- Two side tubes stiffen the beam of a transport vehicle. Each has one open end, which this part closes, so that dirt and small items can't collect inside.
- Tube: steel, 100 × 70 mm, wall 6 mm, outer corner radius 12 mm, cut square. Datum: the centre of its end face.
- Nothing may stand out beyond the tube's four sides, because a cover plate lies flat on top and one of the 70 mm sides lies against the beam's main tube, which runs on past this end. Lengthwise there is free space.
- No working load, only knocks during assembly.
- The beam is heated for stress relief after welding. Nine open threaded holes in the tube's top vent it.
- Painted afterwards; dry hall.
- Quantity: 60 a year.

A pressed-in plastic plug would be simple, but it would have to wait until after the stress relief. A steel plate can be welded on with the rest of the beam and painted with it.

The cap is laser-cut from 6 mm S235, the same thickness as the tube's wall, so both sides of the weld heat alike. Its outline repeats the tube: 100 × 70 mm with 12 mm corners. It therefore sits on the end face, and the plate itself is flush with all four sides. The weld bead round its edge is not: it would lift the cover and hold the tube off the main tube. So the cap is welded on before the side tube joins the beam, while all four sides can be reached, and the bead is ground flush. What remains of the seam has only knocks to bear.

It has no vent hole, since the threaded holes in the tube already let the air out in the furnace.

CAD program (FreeCAD, mm):

```python
"""Wing cap."""

import FreeCAD as App
import Part
from FreeCAD import Vector

WING_W = 100
WING_H = 70
WING_WALL = 6

x0 = -WING_W / 2
y0 = -WING_H / 2
t = WING_WALL
radius = 2 * WING_WALL

plate = Part.makeBox(WING_W, WING_H, t, Vector(x0, y0, 0))
corners = [e for e in plate.Edges if abs(e.CenterOfMass.z - t / 2) < 1e-6]
result = plate.makeFillet(radius, corners)
Part.show(result)
```
